- Job: turn air pressure into a 5.4 mm stroke and push two levers at once.
- Datum: the piston's rear face, resting on its rear stop; distances run forward.
- Bore 20 mm, ending in a floor at 19.2. Beyond it a 12 mm rod hole, with a rod seal's groove from 21.2 to 24.4.
- The levers' forks lie side by side in a 5 mm thickness. They cross the axis and bear on a 3 x 9.8 mm roller at 30.0.
- It carries a 20 x 14 x 2.24 seal, a 19.4 x 14 x 2.4 split magnet ring, and a 17 mm urethane ring, 2 mm thick with an 11.1 mm bore, that meets the floor at full stroke.
- Thrust 220 N forward, 141 N back, 180 cycles a minute, no added oil.
- It goes in from the rear and must be turned to face the levers.
- 12,000 a year.

Head and rod are one turned piece of 6061-T6, so there is no joint to loosen over millions of strokes. Hard anodising gives the sliding surfaces their wear skin.

The head is 19.88 mm and the rod 11.9 mm, guided in bore and rod hole. Grooves in the head hold seal and magnet. A 16.5 mm collar backs the urethane ring, which sits in an 11.2 mm groove and places its face 5.36 mm from the floor.

A 5.2 mm slot lets both forks reach the roller. It starts at 24.8, just ahead of the rod seal's groove, so in use the seal never rides over its edge. The roller is pressed into a hole 0.02 mm under size, which is plugged for anodising: the coat would close it by about 0.03 mm more.

An 8 mm hollow, 14 mm deep, takes about 2 g off the moving mass. The thinnest ring, under the urethane, is 48 mm² and sees 5 MPa. A keyway in the rear face, in line with the slot, lets the fitter turn the piston from behind.

The model, in build123d:

```python
"""Piston."""

import math
from build123d import *

DRILL_ANGLE = 118
LEAD_IN = 0.3
ROLLER_PRESS = 0.02
RECESS_DEPTH = 3
BORE_D, BORE_FLOOR, ROD_D = 20, 29.5, 12
RING_T = 1
CAP_Z = RECESS_DEPTH + RING_T
CAP_L = 4.8
BUMPER_SINK = 2.5
BUMPER_H = 4
ROD_BUMPER_SEAT = 11.2
ROD_BUMPER_T = 2
PIVOT_X = 13
PIVOT_Z = 43
OUTER_ARM = 13  # as long as the inner arm
SLOT_W = 5.2
ROLLER_D = 3
ROLLER_SINK = 3.9
FINGER_TRAVEL = 5
HALF_SWING = math.degrees(math.asin(FINGER_TRAVEL / 2 / OUTER_ARM))
STROKE = 2 * PIVOT_X * math.tan(math.radians(HALF_SWING))
ROLLER_Z = PIVOT_Z - STROKE / 2
FINGER_RANGE = [-0.15, FINGER_TRAVEL + 0.1]  # travel of the finger that each lever moves, at the piston's two stops: a little past the nominal 0 and 5
END_TILTS = [math.asin((x - FINGER_TRAVEL / 2) / OUTER_ARM) for x in FINGER_RANGE]
PISTON_RANGE = PISTON_SHUT, PISTON_OPEN = [STROKE / 2 + PIVOT_X * math.tan(tilt) for tilt in END_TILTS]
BUMPER_Z = CAP_Z + CAP_L - BUMPER_SINK
PISTON_Z = BUMPER_Z + BUMPER_H - PISTON_SHUT
PISTON_PLAY, ROD_PLAY, HEAD_L = 0.12, 0.1, 8.2
SEAL_GROOVE_AT = 1.2
SEAL_GROOVE_W = 2.5
SEAL_GROOVE_D = 14
MAGNET_AT, MAGNET_W = 4.7, 2.5
MAGNET_BORE = 14
COLLAR_D, COLLAR_END = 16.5, BORE_FLOOR - PISTON_OPEN - ROD_BUMPER_T - PISTON_Z
ROLLER_AT = ROLLER_Z - PISTON_Z
PISTON_L, ROD_SLOT_AT, ROD_SLOT_LEAD = ROLLER_AT + 4, ROLLER_AT - 5.2, 0.6
HOLLOW_D, HOLLOW_DEPTH = 8, 14
KEY_L, KEY_W, KEY_DEPTH = 12, 2.5, 2  # a keyway in line with the rod's slot, by which the piston is clocked as it goes in
HEAD_CHAMFER, NOSE_L, NOSE_DROP = 0.6, 1.5, 0.5  # the rod's nose leads it through its seal
UP = (Align.CENTER, Align.CENTER, Align.MIN)


def drill_point(d):
    return d / 2 / math.tan(math.radians(DRILL_ANGLE / 2))


def turned(outline):
    """A solid of revolution about Z through points (radius, z)."""
    with BuildPart() as solid:
        with BuildSketch(Plane.XZ):
            Polygon(*outline, align=None)
        revolve(axis=Axis.Z)
    return solid.part


def facing(normal, *points):
    """Places on a face that looks along normal."""
    return Locations(*[Plane(origin=p, z_dir=normal).location for p in points])


head, rod, collar = (BORE_D - PISTON_PLAY) / 2, (ROD_D - ROD_PLAY) / 2, COLLAR_D / 2
seal_end, magnet_end, seat, seat_end = SEAL_GROOVE_AT + SEAL_GROOVE_W, MAGNET_AT + MAGNET_W, ROD_BUMPER_SEAT / 2, COLLAR_END + ROD_BUMPER_T
with BuildPart() as piston:
    add(turned([(HOLLOW_D / 2, 0), (head - LEAD_IN, 0), (head, LEAD_IN), (head, SEAL_GROOVE_AT), (SEAL_GROOVE_D / 2, SEAL_GROOVE_AT),
                (SEAL_GROOVE_D / 2, seal_end), (head, seal_end), (head, MAGNET_AT), (MAGNET_BORE / 2, MAGNET_AT), (MAGNET_BORE / 2, magnet_end),
                (head, magnet_end), (head, HEAD_L - HEAD_CHAMFER), (head - HEAD_CHAMFER, HEAD_L), (collar, HEAD_L), (collar, COLLAR_END),
                (seat, COLLAR_END), (seat, seat_end), (rod, seat_end),
                (rod, PISTON_L - NOSE_L), (rod - NOSE_DROP, PISTON_L), (0, PISTON_L), (0, HOLLOW_DEPTH + drill_point(HOLLOW_D)), (HOLLOW_D / 2, HOLLOW_DEPTH)]))
    with Locations((0, 0, ROD_SLOT_AT)):
        Box(ROD_D, SLOT_W, PISTON_L, align=UP, mode=Mode.SUBTRACT)
    with BuildSketch(Plane.YZ):
        with Locations((0, PISTON_L)):
            RegularPolygon(SLOT_W / 2 + ROD_SLOT_LEAD, 4)
    extrude(amount=ROD_D, both=True, mode=Mode.SUBTRACT)
    with BuildSketch():
        SlotOverall(KEY_L, KEY_W)
    extrude(amount=KEY_DEPTH, mode=Mode.SUBTRACT)
    with Locations((0, 0, ROLLER_AT)):
        Cylinder((ROLLER_D - ROLLER_PRESS) / 2, ROD_D, rotation=(90, 0, 0), mode=Mode.SUBTRACT)
    with facing((0, 1, 0), (0, rod, ROLLER_AT)):
        add(turned([(0, 0), (ROLLER_SINK / 2, 0), (0, -ROLLER_SINK / 2)]), mode=Mode.SUBTRACT)

result = piston.part
```
